- Base of a window-cleaning robot, held on by an 85 N vacuum beneath it; wet; 50,000 a year.
- Datum: glass z 0, robot's centre, x travel; mm.
- Two track modules from below, one turned 180°: x −59 to 63.5, y 26.5 to 81.5, top z 35; fixings (−46, 47), (60.3, 47), z 28; motor leads up through a sealing grommet, hole ⌀9 at (−27.5, 41).
- Fan: fixings (±37, ±27.5), z 43.2; oblong inlet 48 x 30, sealed at z 35.6.
- Shell, 212 inside: fixings (±99.5, ±71), z 28; skirt notched at front and rear, 89 wide at z 12 and 53 at z 26, and open 24 wide at the rope.
- Pad plate: ⌀9.6 springs at (±68, ±97), tops z 24; held by screws inside them, z 9.7.
- Edge feelers: ⌀6.6 stems at (±98.5, ±98.5), side blades from z 27.5, drop 2.5.
- Upright rope pin ⌀5 x 22 at (0, 100): 420 N along y.
- Fixings: tank (−75, ±69), z 21.5; pump (45 ± 10.5, 6), z 20; main board (±40, 57.5/78), z 42.
- Battery 26 x 60 at (78.5, −37); sprays x ±100, z 21.5; pressure tube, bore 2.5, at (27, 36.5).

Nearly every neighbour fixes to this piece along z, so I make it one ABS moulding that opens along z. The floor is 2 mm thick and 211.5 mm square, which leaves 0.25 mm a side in the shell.

Each track module sits in a well that is closed at the top. The well keeps the vacuum out of the body, and as a box 23 mm high it stiffens the floor. The two roofs also carry the fan's bosses and, on the right, the main board. The fan draws through an oblong duct with a grille in its floor.

The rope's 420 N sets the side. The pin stands in floor and roof of a closed pocket, so with the rope midway each bears 210 N on at least 5 x 4 mm, or at most 10.5 MPa. Three 2 mm ribs rise from the pocket to the well's roof, which takes the pull in its own plane. The pocket opens sideways and needs the mould's only slide.

Round sleeves guide the feeler stems, and a slit in each ends the stem's drop.

CAD program (CadQuery, mm):

```python
"""Chassis."""

import math
import cadquery as cq

WALL = 2.0
THIN_WALL = 1.6
DRAFT = 0.6
BIG_PILOT, BIG_CLEAR, BIG_BOSS = 2.3, 3.3, 6.0  # for 2.9 thread-forming screws
SMALL_PILOT = 1.7
SMALL_BOSS = 4.8
PEG_HOLE = 2.2
HALF_TURN = [cq.Location((0, 0, 0), (0, 0, 1), a) for a in (0, 180)]
QUARTER_TURNS = [cq.Location((0, 0, 0), (0, 0, 1), 90 * k) for k in range(4)]
SIDE = 216.0
CORNER_R = 9.0
SKIRT_Z = 12.0
NOTCH_FOOT = 89.0
NOTCH_Z = 26.0
SHELL_SCREWS = [(x * 99.5, y * 71.0) for x in (-1, 1) for y in (-1, 1)]
TOWER_Z = 28.0
ROPE_GAP = 24.0
ROPE_PIN_AT = (0.0, 100.0)
ROPE_PIN_D = 5.0
ROPE_PIN_Z = (9.0, 31.0)
FLOOR_Z = SKIRT_Z + WALL
CHASSIS_HALF = SIDE / 2 - WALL - 0.25
WELL_X, WELL_Y, WELL_Z, WELL_R = (-61.5, 64.0), (23.5, 82.5), 35.0, 4.0
WELL_TOP = WELL_Z + WALL
DUCT_SIZE, DUCT_WALL, DUCT_Z = (48.0, 30.4), 2.0, 35.6
GRILLE_X, GRILLE_PITCH, GRILLE_SLOT, GRILLE_Z = 104.2, 3.6, 1.8, 28.0
GROMMET_D = 9.0
NIPPLE_AT, NIPPLE_Z, TAP_D = (27.0, 36.5), 42.0, 1.3
RIB_X, CENTRING_X, FLOOR_RIB_X, RIB_T, RIM_Z = 24.0, 18.0, 34.5, 1.4, 24.0
CLIP_X, CLIP_Y, CLIP_Z = 46.0, (89.0, 103.0), (27.0, 34.0)
REAR_CLIP_X, REAR_CLIP_Y, REAR_CLIP_Z = 95.0, (-45.0, 42.0), (32.0, 37.0)
ROPE_TIE_PITCH = 9.0  # of the three ribs that tie the rope's pocket to the right well
ROPE_TIE_CREST_Y = 85.0  # from here their tops fall from the well's roof to the pocket's
FOOT_XY = 98.5
FOOT_DROP = 2.5
STEM_D = 6.6
STEM_Z = (5.0, 33.0)
BLADE_Z = 27.5
BLADE_T = 1.6
GUIDE_Z = STEM_Z[1] - 3
CORNERS = [turn * cq.Location((FOOT_XY, FOOT_XY, 0), (0, 0, 1), -135) for turn in QUARTER_TURNS]  # own x points to the robot's middle
SENSOR_Z = 17.0
SENSOR_SCREW = (19.0, 5.0)
SENSOR_PEG = (19.0, -6.0)
FOOT_SPRING = dict(wire=0.6, outer=9.6, active_coils=7, free_length=16.0, fitted_length=SKIRT_Z - WALL)
PLATE_POSTS = [(x * 68.0, y * 97.0) for x in (-1, 1) for y in (-1, 1)]
POST_END_Z = 9.7
POCKET_TOP_Z = 24.0
TRACK_Y = 66.0
CHEEK = 10.5
CASE_FLOOR, CASE_SPLIT, COVER_FLOOR = CHEEK + WALL, 25.0, 37.5
MOUNT_X, MOUNT_Y, MOUNT_Z = (-46.0, 60.3), (25.0, 28.0), 19.0
LEAD_X = -27.5
GROMMET_AT = (LEAD_X, TRACK_Y - CASE_SPLIT)
FAN_SPLIT = 45.0
FAN_WALL = 1.8
FAN_SCREWS = [(x * 37.0, y * 27.5) for x in (-1, 1) for y in (-1, 1)]
SPRAY_Z = 21.5
TANK_SCREWS = [(-75.0, -69.0), (-75.0, 69.0)]
HOSE_D = 4.0
PUMP_AT = (45.0, 16.0)
PUMP_HOLES, PUMP_EAR_Z = [(PUMP_AT[0] + x * 10.5, PUMP_AT[1] - 10.0) for x in (-1, 1)], (6.0, 7.5)
NOZZLE_X = 100.0
NOZZLE_HALF = 19.0
HOLDER_DEPTH = 6.0
BATTERY_AT, BATTERY_SIZE = (78.5, -37.0), (26.0, 60.0, 21.0)
MAIN_Z = 42.0
MAIN_SCREWS = [(x * 40.0, y) for x in (-1, 1) for y in (57.5, 78.0)]
MAIN_PROPS = [(0.0, 60.0), (0.0, 80.0)]
PORT_D = 3.0


def at(places, part):
    """Copies of a part at points or locations."""
    shape = part.val()
    return cq.Workplane().pushPoints(places).eachpoint(lambda loc: shape.moved(loc))


def pair(x):
    return [(-x, 0), (x, 0)]


def span(size, middle=0.0):
    return (middle - size / 2, middle + size / 2)


def block(xs, ys, z0, z1, r=0.0, draft=DRAFT):
    """A rib, wall or pocket that narrows from z0 to z1."""
    outline = cq.Sketch().rect(abs(xs[1] - xs[0]), abs(ys[1] - ys[0]))
    if r:
        outline = outline.vertices().fillet(r).reset()
    middle = (sum(xs) / 2, sum(ys) / 2, z0)
    return cq.Workplane("XY", origin=middle).placeSketch(outline).extrude(z1 - z0, taper=draft)


def post(d, z0, z1):
    """A round boss or cored hole, d across at z0, that narrows toward z1."""
    height = abs(z1 - z0)
    tip = d / 2 - height * math.tan(math.radians(DRAFT))
    return cq.Workplane(obj=cq.Solid.makeCone(d / 2, tip, height, cq.Vector(0, 0, z0), cq.Vector(0, 0, z1 - z0)))


def rod(d, z0, z1):
    return cq.Workplane("XY", origin=(0, 0, z0)).circle(d / 2).extrude(z1 - z0)


def core_pin(d, z0, z1, lead_in=0.3, draft=0.0):
    """The pin that forms a hole, flared at its mouth, z0."""
    tip = d / 2 - abs(z1 - z0) * math.tan(math.radians(draft))
    section = [(0, z0), (d / 2 + lead_in, z0), (d / 2, z0 + math.copysign(lead_in, z1 - z0)), (tip, z1), (0, z1)]
    return cq.Workplane("XZ").polyline(section).close().revolve(360, (0, 0), (0, 1))


def pilot(d, z0, z1):
    """The hole for a thread-forming screw, d across on the mean where the screw grips."""
    return core_pin(d + 0.08, z0, z1, 0.3, DRAFT)


def wire_clip(xs, slot_x, slot, z0, zs):
    """A rib along x, with a slot between the heights zs that pinches the wires."""
    return block(xs, span(THIN_WALL), z0, zs[1]).cut(block(span(slot, slot_x), span(2 * THIN_WALL), zs[1], zs[0]))


def duct(z0, z1, grow=0.0, draft=DRAFT):
    outline = cq.Workplane("XY", origin=(0, 0, z0)).slot2D(DUCT_SIZE[0] + 2 * grow, DUCT_SIZE[1] + 2 * grow)
    return outline.extrude(z1 - z0, taper=draft)


def right_well():
    """A track's well, closed at the top, with the ribs that tie it to the rim."""
    well = block((WELL_X[0] - WALL, WELL_X[1] + WALL), (WELL_Y[0] - WALL, WELL_Y[1] + WALL), FLOOR_Z, WELL_TOP, WELL_R + WALL)
    # side ribs; the leads lie in their notches
    side_rib = block(span(1.6), (WELL_Y[1] + 1, CHASSIS_HALF - 0.5), FLOOR_Z, CLIP_Z[1])
    side_rib = side_rib.cut(block(span(4), CLIP_Y, CLIP_Z[1], CLIP_Z[0]))
    well = well.union(at(pair(CLIP_X), side_rib))
    well = well.union(at(pair(RIB_X), block(span(RIB_T), (WELL_Y[1] + 1, CHASSIS_HALF - 1), FLOOR_Z, RIM_Z - 1)))
    for side in (-1, 1):  # the rim that stiffens the floor; the floor's own edge centres the shell
        well = well.union(
            block((side * (ROPE_GAP / 2 + 1), side * (FOOT_XY - 14)), (CHASSIS_HALF - 0.3 - THIN_WALL, CHASSIS_HALF - 0.3), FLOOR_Z, RIM_Z)
        )
    fan_screws = [(x, y) for x, y in FAN_SCREWS if y > 0]
    return (
        well.union(at(fan_screws, post(BIG_BOSS, WELL_TOP, FAN_SPLIT - FAN_WALL)))
        .cut(at(fan_screws, pilot(BIG_PILOT, FAN_SPLIT - FAN_WALL, WELL_Z + 1.2)))
        .cut(at([GROMMET_AT], rod(GROMMET_D, WELL_TOP, WELL_Z)))
    )


def well_room():
    """The room in a well, less the ribs that centre the module and the two bosses that it is screwed to."""
    y = TRACK_Y - MOUNT_Z
    mounts = [(x, y) for x in MOUNT_X]
    return (
        block(WELL_X, WELL_Y, SKIRT_Z, WELL_Z, WELL_R)
        .cut(at(pair(CENTRING_X), block(span(1.4), (TRACK_Y + CASE_FLOOR + 0.15, WELL_Y[1] + 1), WELL_Z, WELL_Z - 8)))
        .cut(at(pair(CENTRING_X), block(span(1.4), (WELL_Y[0] - 1, TRACK_Y - COVER_FLOOR - WALL - 0.15), WELL_Z, WELL_Z - 8)))
        .cut(block((MOUNT_X[1], WELL_X[1] + 1), span(BIG_BOSS - 1, y), WELL_Z, MOUNT_Y[1]))
        .cut(at(mounts, post(BIG_BOSS, WELL_Z, MOUNT_Y[1])))
        .union(at(mounts, pilot(BIG_PILOT, MOUNT_Y[1], WELL_TOP - 1.2)))
    )


def rear_grille():
    """The comb and sill that show in the skirt's notch, and the nozzle's seat behind them."""
    root, tip = CHASSIS_HALF - 1, SIDE / 2 - 0.4
    seat = [((-1.6, -0.1), (-2.5, 1.6)), ((-1.6, 2.6), (0.1, 1.6))]  # the two legs of an L
    grille = block((GRILLE_X - WALL, GRILLE_X), span(NOTCH_FOOT + 2), FLOOR_Z, GRILLE_Z)
    for side in (-1, 1):  # deeper where the nozzle doesn't back the teeth
        grille = grille.union(
            block((GRILLE_X - 2.9, GRILLE_X), (side * 6 * GRILLE_PITCH, side * (NOTCH_FOOT / 2 + 1)), FLOOR_Z, GRILLE_Z)
        )
    slots = [(GRILLE_X - 1, side * k * GRILLE_PITCH) for k in range(2, 11) for side in (-1, 1)]
    grille = grille.cut(at(slots, block(span(6), span(GRILLE_SLOT + 0.2), GRILLE_Z, FLOOR_Z + 1)))
    grille = grille.cut(block((GRILLE_X - 3, GRILLE_X + 1), span(8.6), GRILLE_Z, SPRAY_Z - 4.3))
    for side in (-1, 1):
        for xs, ys in seat:
            grille = grille.union(
                block([NOZZLE_X + x for x in xs], [side * (NOZZLE_HALF + y) for y in ys], FLOOR_Z, SPRAY_Z + 2)
            )
    sill = (
        cq.Workplane("XZ")
        .polyline([(root, SKIRT_Z), (tip, SKIRT_Z), (tip, SKIRT_Z + 1), (root, FLOOR_Z)])
        .close()
        .extrude(NOTCH_FOOT / 2 - 3.2, both=True)
    )
    return grille.union(sill)


def feeler_seat():
    """Guide, spring sleeve and board bosses of one corner."""
    return (
        post(STEM_D + 3.8, FLOOR_Z, GUIDE_Z)
        .cut(block((0, STEM_D), span(BLADE_T + 0.6), GUIDE_Z, BLADE_Z - FOOT_DROP))  # the slit's end stops the blade
        .union(post(FOOT_SPRING["outer"] + 3.6, SKIRT_Z, SKIRT_Z - 4.5))
        .cut(post(FOOT_SPRING["outer"] + 0.9, SKIRT_Z - 4.5, SKIRT_Z))
        .union(at([SENSOR_SCREW, SENSOR_PEG], post(SMALL_BOSS, FLOOR_Z, SENSOR_Z)))
        .union(at([SENSOR_PEG], post(PEG_HOLE - 0.2, SENSOR_Z, SENSOR_Z + 2.4)))
    )


def rope_pocket():
    """The room round the rope pin, run out through the side. Its round back leads a rope's end out again."""
    y, r = ROPE_PIN_AT[1], ROPE_GAP / 2
    outline = cq.Workplane("XZ", origin=(0, CHASSIS_HALF, (FLOOR_Z + NOTCH_Z) / 2))
    inner = outline.rect(ROPE_GAP, NOTCH_Z - FLOOR_Z).extrude(CHASSIS_HALF - (y - r), taper=DRAFT)
    outer = outline.rect(ROPE_GAP, NOTCH_Z - FLOOR_Z).extrude(CHASSIS_HALF - SIDE)
    pocket = block(span(ROPE_GAP + 0.2), (y - r, SIDE), SKIRT_Z, ROPE_PIN_Z[1], r, draft=0)
    return pocket.intersect(inner.union(outer))


def rope_tie():
    """A rib that rises to the well's roof, so that the roof takes the rope's pull and the wall is not bent."""
    y, roof = ROPE_PIN_AT[1], NOTCH_Z + WALL
    slope = (
        cq.Workplane("YZ")
        .polyline([(ROPE_TIE_CREST_Y, WELL_TOP), (y, roof), (y + 1, roof), (y + 1, WELL_TOP)])
        .close()
        .extrude(WALL, both=True)
    )
    return block(span(WALL), (WELL_Y[1] + 1, y + 1), FLOOR_Z, WELL_TOP).cut(slope)


def rope_anchor():
    """A closed pocket, tied to the right well, whose floor and roof bear the rope pin."""
    y, r = ROPE_PIN_AT[1], ROPE_GAP / 2 + WALL
    return (
        block(span(2 * r + 0.2), (y - r, SIDE), FLOOR_Z, NOTCH_Z + WALL, r)
        .intersect(block(span(SIDE), (0, CHASSIS_HALF - 0.3), FLOOR_Z, NOTCH_Z + WALL))
        .union(at([(k * ROPE_TIE_PITCH, 0) for k in (-1, 0, 1)], rope_tie()))
        .union(at([ROPE_PIN_AT], post(ROPE_PIN_D + 2 * WALL, NOTCH_Z + WALL, ROPE_PIN_Z[1])))
        .union(at([ROPE_PIN_AT], post(ROPE_PIN_D + 2 * WALL, SKIRT_Z, ROPE_PIN_Z[0])))
    )


def chassis_bosses():
    """What stands on the floor and on the right well, apart from the corners."""
    x, y = BATTERY_AT
    bosses = (
        cq.Workplane()
        .union(at(PLATE_POSTS, post(16.6, FLOOR_Z, POCKET_TOP_Z + WALL)))
        .union(at(SHELL_SCREWS, post(9.8, FLOOR_Z, TOWER_Z)))
        .union(at(TANK_SCREWS, post(BIG_BOSS, FLOOR_Z, SPRAY_Z)))
        .union(at(MAIN_SCREWS, post(SMALL_BOSS, WELL_TOP, MAIN_Z)))
        .union(at(MAIN_PROPS, post(2.6, WELL_TOP, MAIN_Z)))
        .union(at([NIPPLE_AT], post(PORT_D + 0.1, WELL_TOP, NIPPLE_Z)))  # tap for the pressure sensor
    )
    for end in (-1, 1):  # battery fence
        bosses = bosses.union(
            block(span(BATTERY_SIZE[0] - 8, x), span(1.4, y + end * (BATTERY_SIZE[1] / 2 + 0.9)), FLOOR_Z, FLOOR_Z + 4.5)
        )
    bosses = bosses.union(
        block(span(1.4, x + BATTERY_SIZE[0] / 2 + 0.9), span(BATTERY_SIZE[1] / 2, y - 8), FLOOR_Z, FLOOR_Z + 9)
    )
    for rib_y in (y - 20, y + 5):
        bosses = bosses.union(
            block((1 - WELL_X[0], x - BATTERY_SIZE[0] / 2 - 0.2), span(1.4, rib_y), FLOOR_Z, FLOOR_Z + 9)
        )
    for rib_y in (28, REAR_CLIP_Y[1]):
        bosses = bosses.union(block((WELL_X[1] + 1, GRILLE_X - 10), span(RIB_T, rib_y), FLOOR_Z, FLOOR_Z + 4))
    # the floor ribs end short of the suction hose
    floor_rib = block(span(RIB_T), (-WELL_Y[0] + 1, PUMP_AT[1] - HOSE_D), FLOOR_Z, FLOOR_Z + 4)
    clip = wire_clip(span(5.6, REAR_CLIP_X), REAR_CLIP_X, 1.5, FLOOR_Z, REAR_CLIP_Z)
    return (
        bosses.union(at(pair(FLOOR_RIB_X), floor_rib))
        .union(at(PUMP_HOLES, post(SMALL_BOSS, FLOOR_Z, FLOOR_Z + PUMP_EAR_Z[0])))
        .union(at([(0, clip_y) for clip_y in REAR_CLIP_Y], clip))
        .union(block(span(ROPE_GAP + 2 * WALL), (-CHASSIS_HALF + 0.3, -CHASSIS_HALF + 0.3 + THIN_WALL), FLOOR_Z, RIM_Z))
        .union(rope_anchor())
        .union(duct(FLOOR_Z, DUCT_Z, DUCT_WALL))
        .cut(duct(DUCT_Z, FLOOR_Z))
    )


def chassis_coring():
    """Pockets, pilots and the inlet grille, as one tool."""
    # spring pockets, with the plate's guide posts in them
    spring_pocket = (
        post(13.0, SKIRT_Z, POCKET_TOP_Z)
        .cut(post(BIG_BOSS + 0.2, POCKET_TOP_Z, SKIRT_Z))
        .union(post(3.0, POCKET_TOP_Z + WALL, POST_END_Z + 12))
        .union(pilot(BIG_PILOT, POST_END_Z, POST_END_Z + 10.5))
    )
    tower = post(6.6, SKIRT_Z, TOWER_Z - WALL).union(rod(BIG_CLEAR, TOWER_Z, TOWER_Z - WALL))
    corner = post(STEM_D + 0.45, GUIDE_Z, SKIRT_Z).union(at([SENSOR_SCREW], pilot(SMALL_PILOT, SENSOR_Z, SKIRT_Z)))
    # room for each atomiser, and its drain
    atomiser = block((NOZZLE_X - HOLDER_DEPTH - 0.5, GRILLE_X - WALL), span(14), SKIRT_Z, FLOOR_Z, draft=0)
    inlet = (
        cq.Workplane("XY", origin=(0, 0, SKIRT_Z))
        .rarray(4.4, 1, 10, 1)
        .rect(2.8, DUCT_SIZE[1])
        .extrude(WALL)
        .intersect(duct(SKIRT_Z, FLOOR_Z, -1.6, draft=0))
        .cut(block(span(DUCT_SIZE[0]), span(1.6), SKIRT_Z, FLOOR_Z, draft=0))
    )
    return (
        cq.Workplane()
        .union(at(PLATE_POSTS, spring_pocket))
        .union(at(SHELL_SCREWS, tower))
        .union(at(CORNERS, corner))
        .union(at(TANK_SCREWS, pilot(BIG_PILOT, SPRAY_Z, SKIRT_Z + 1.2)))
        .union(at(MAIN_SCREWS, pilot(SMALL_PILOT, MAIN_Z, WELL_Z + 1.3)))
        .union(at([NIPPLE_AT], rod(TAP_D, NIPPLE_Z, WELL_Z)))
        .union(at(PUMP_HOLES, pilot(SMALL_PILOT, FLOOR_Z + PUMP_EAR_Z[0], FLOOR_Z - 0.5)))
        .union(at([ROPE_PIN_AT], core_pin(ROPE_PIN_D + 0.1, ROPE_PIN_Z[1], ROPE_PIN_Z[0], 0.4)))
        .union(at(HALF_TURN, atomiser))
        .union(inlet)
    )


guide_post_d = BIG_BOSS + 0.2 - 2 * (POCKET_TOP_Z - SKIRT_Z) * math.tan(math.radians(DRAFT))

chassis = (
    block(span(2 * CHASSIS_HALF), span(2 * CHASSIS_HALF), SKIRT_Z, FLOOR_Z, CORNER_R - WALL, draft=0)
    .union(at(PLATE_POSTS, post(guide_post_d, SKIRT_Z, POST_END_Z)))
    .union(at(HALF_TURN, right_well()))
    .cut(at(HALF_TURN, well_room()))
    .union(at(HALF_TURN, rear_grille()))
    .union(at(CORNERS, feeler_seat()))
    .union(chassis_bosses())
    .cut(chassis_coring())
    .cut(rope_pocket())
)

result = chassis
```
